- Two of these, one on each side of a bearing pair, clamp the inner rings on a ball screw's journal.
- Journal: 8 mm. Inner rings: 12.5 mm outside.
- Nut's side: the screw's shoulder, 10 mm with a 0.3 chamfer, presses on the spacer, inside a bearing cover with a 13 mm hole.
- Motor's side: the housing's lip, bore 17, ends 3.5 mm past the bearing. A lock nut 6 long and 12 across flats must sit outside it, for a spanner. The coupling begins 13.5 mm past the bearing.
- Thrust: 510 N at a stall, besides the nut's clamping; the screw must run true.
- 360 a year, the same piece for both places.

The motor's side sets the length. The lock nut has to clear the 3.5 mm lip and still end before 13.5, so the spacer may be between 3.5 and 7.5 mm long. At 5 mm the nut stands 1.5 outside the lip and 2.5 short of the coupling. The nut's side can use the same length, so one piece serves both.

The outside is 12 mm. That covers nearly the whole inner ring and leaves 0.5 mm all round in the cover's hole. The 8.1 mm bore slides over the journal.

The screw's shoulder touches only from 8.1 to 9.4 mm, about 18 mm², so a stall presses with 28 MPa on top of the clamping. Steel takes that easily, and free-cutting bar turns quickly. Faces out of parallel would bend the screw as the nut is tightened, so the parted face is ground parallel to the turned one.

The part in build123d (millimetres):

```python
"""Bearing spacer."""

from build123d import *

SPACER_D, SPACER_BORE, SPACER_L = 12, 8.1, 5
UP = (Align.CENTER, Align.CENTER, Align.MIN)
DOWN = (Align.CENTER, Align.CENTER, Align.MAX)


def hole(d, depth, mouth=0):
    """A hole below each active place, with a lead-in at its mouth."""
    Cylinder(d / 2, depth, align=DOWN, mode=Mode.SUBTRACT)
    if mouth:
        Cone(d / 2, d / 2 + mouth, mouth, align=DOWN, mode=Mode.SUBTRACT)


with BuildPart() as spacer:
    Cylinder(SPACER_D / 2, SPACER_L, align=UP)
    with Locations((0, 0, SPACER_L)):
        hole(SPACER_BORE, SPACER_L)

result = spacer.part
```
